- One sheet of a servo motor's stator stack, 45 mm long; 1.8 million a year at ninety a motor.
- Datum: shaft axis.
- Housing: aluminium, bore 120 H7. It is heated to 200 C to take the stack and must still grip it with both at 100 C.
- Rotor: 69.6 mm across, ten poles, up to 3000 rpm, so the field alternates at 250 Hz.
- Winding: twelve coils, the first at 15 degrees, each 46 turns of 1 mm wire, laid by a 2.5 mm needle through the slots.
- End rings: pegs of 1.9 mm at radius 54.9, at 15, 165, 225 and 315 degrees. The rings shrink by varying amounts.
- A 4 mm locking pin comes in at x -15.5 and stops at y 55; it must meet only the rear half of the stack.
- The sheets are joined by seams along the outside.

At 250 Hz solid steel would heat up, so I stamp 0.5 mm sheets of M400-50A in a progressive die.

The outside is 120.2 mm, 0.2 mm over the bore. Heating by 180 K opens the housing by about 0.5 mm, and at 100 C some 0.09 mm of the grip is left. The outside may come out 0.05 mm under to 0.06 mm over. The smallest stack in the largest H7 bore, 0.035 mm over, starts with 0.115 mm and loses 0.109 mm by 100 C, so it only just grips: the lower limit has nothing to spare. The bore of 71 mm gives the rotor a 0.7 mm gap.

Teeth are parallel, 9.5 mm wide, so each coil sits against a straight wall. The yoke behind a slot is about 5.7 mm; it carries half a tooth's flux, which needs 4.75. Slot mouths are 3.5 mm wide and pass the needle with 0.5 mm on each side.

The peg holes are radial slots, 2.1 x 2.7 mm: they centre a ring whatever it has shrunk. All sit behind teeth, where the yoke is thickest. One notch takes the pin; with half the stack turned half round, it ends at mid-stack. Six shallow notches take the weld seams.

The part in FreeCAD (millimetres):

```python
"""Stator lamination."""

import math
import FreeCAD as App
import Part
from FreeCAD import Vector

REAR_BORE = 120
LOCK_X = -15.5
LOCK_Y = 55
LOCK_D = 4
LOCK_PLAY = 0.1
SHEET_T = 0.5
SHRINK = 0.2  # slides into the housing at 200 C, and stays tight over its limits with both at 100 C
STATOR_OD, STATOR_ID = REAR_BORE + SHRINK, 71
TEETH, FIRST_TOOTH, TOOTH_W, TOOTH_NECK, TOOTH_ROOT = 12, 15, 9.5, 38, 52.5
SLOT_MOUTH, SHOE_T, SLOT_R, WELDS, WELD_NOTCH_R = 3.5, 1.2, 0.5, 6, 1  # the mouth's width stays free through the slot, for a needle of 2.5
PEG_R = 54.9
PEG_ANGLES = (15, 165, 225, 315)
PEG_SLOT_W, PEG_SLOT_L = 2.1, 2.7  # radial slots in the stack centre the pegs, however much the moulding has shrunk

ORIGIN, Z = Vector(0, 0, 0), Vector(0, 0, 1)


def polar(radius, angle):
    return radius * math.cos(math.radians(angle)), radius * math.sin(math.radians(angle))


PEGS = [polar(PEG_R, angle) for angle in PEG_ANGLES]


def outline(points):
    """A closed face through (x, y) or (x, y, corner radius); the last point is a sharp corner."""
    corners = [Vector(p[0], p[1], 0) for p in points]
    edges = []
    last = corners[-1]
    for i, point in enumerate(points):
        corner = corners[i]
        if len(point) == 2:
            edges.append(Part.LineSegment(last, corner).toShape())
            last = corner
            continue
        radius = point[2]
        back = (corners[i - 1] - corner).normalize()
        ahead = (corners[i + 1] - corner).normalize()
        half = back.getAngle(ahead) / 2
        bisector = (back + ahead).normalize()
        start = corner + back * (radius / math.tan(half))
        middle = corner + bisector * (radius / math.sin(half) - radius)
        end = corner + ahead * (radius / math.tan(half))
        edges.append(Part.LineSegment(last, start).toShape())
        edges.append(Part.Arc(start, middle, end).toShape())
        last = end
    return Part.Face(Part.Wire(edges))


def round_slot(length, width):
    """A slot with round ends along the x axis, centred on the origin."""
    r = width / 2
    x = length / 2 - r
    return Part.Face(Part.Wire([
        Part.LineSegment(Vector(-x, -r, 0), Vector(x, -r, 0)).toShape(),
        Part.Arc(Vector(x, -r, 0), Vector(x + r, 0, 0), Vector(x, r, 0)).toShape(),
        Part.LineSegment(Vector(x, r, 0), Vector(-x, r, 0)).toShape(),
        Part.Arc(Vector(-x, r, 0), Vector(-x - r, 0, 0), Vector(-x, -r, 0)).toShape(),
    ]))


def slot_corners():
    """Round the wall of a slot that lies on the x axis: the shoe's lip, the tooth's neck and root, the middle of the yoke, and back."""
    half, lip = 180 / TEETH, math.sqrt((STATOR_ID / 2) ** 2 - (SLOT_MOUTH / 2) ** 2)
    turn = App.Rotation(Z, -half)
    side = [Vector(lip + SHOE_T, -SLOT_MOUTH / 2, 0), *(turn.multVec(Vector(r, TOOTH_W / 2, 0)) for r in (TOOTH_NECK, TOOTH_ROOT))]
    return [*side, Vector(TOOTH_ROOT / math.cos(math.radians(half)), 0, 0), *(Vector(p.x, -p.y, 0) for p in side[::-1])]


def stator_slot():
    """One slot, on the x axis, from inside the bore to the yoke."""
    start, *bends, end = slot_corners()
    return outline([(start.x - 3, start.y), (start.x, start.y), *[(p.x, p.y, SLOT_R) for p in bends], (end.x, end.y), (end.x - 3, end.y)])


def lock_notch():
    """The notch opens through the rim, so only its inner corners are round."""
    half = (LOCK_D + LOCK_PLAY) / 2
    left, right = LOCK_X - half, LOCK_X + half
    return outline([(left, LOCK_Y + 5), (left, LOCK_Y, 0.4), (right, LOCK_Y, 0.4), (right, LOCK_Y + 5)])


def stator_face():
    # the rim's circle starts inside a weld notch, which keeps each arc of the rim whole
    disc = Part.Face(Part.Wire(Part.makeCircle(STATOR_OD / 2))).rotated(ORIGIN, Z, FIRST_TOOTH)
    cuts = [Part.Face(Part.Wire(Part.makeCircle(STATOR_ID / 2)))]

    slot = stator_slot()
    for i in range(TEETH):
        cuts.append(slot.rotated(ORIGIN, Z, FIRST_TOOTH - 180 / TEETH + i * 360 / TEETH))

    weld = round_slot(4 * WELD_NOTCH_R, 2 * WELD_NOTCH_R).rotated(ORIGIN, Z, 90).translated(Vector(STATOR_OD / 2, 0, 0))
    for i in range(WELDS):
        cuts.append(weld.rotated(ORIGIN, Z, FIRST_TOOTH + i * 360 / WELDS))

    cuts.append(lock_notch())

    peg_slot = round_slot(PEG_SLOT_L, PEG_SLOT_W)
    for (x, y), angle in zip(PEGS, PEG_ANGLES):
        cuts.append(peg_slot.rotated(ORIGIN, Z, angle).translated(Vector(x, y, 0)))

    return disc.cut(cuts).Faces[0]


result = stator_face().extrude(Vector(0, 0, SHEET_T))
Part.show(result)
```
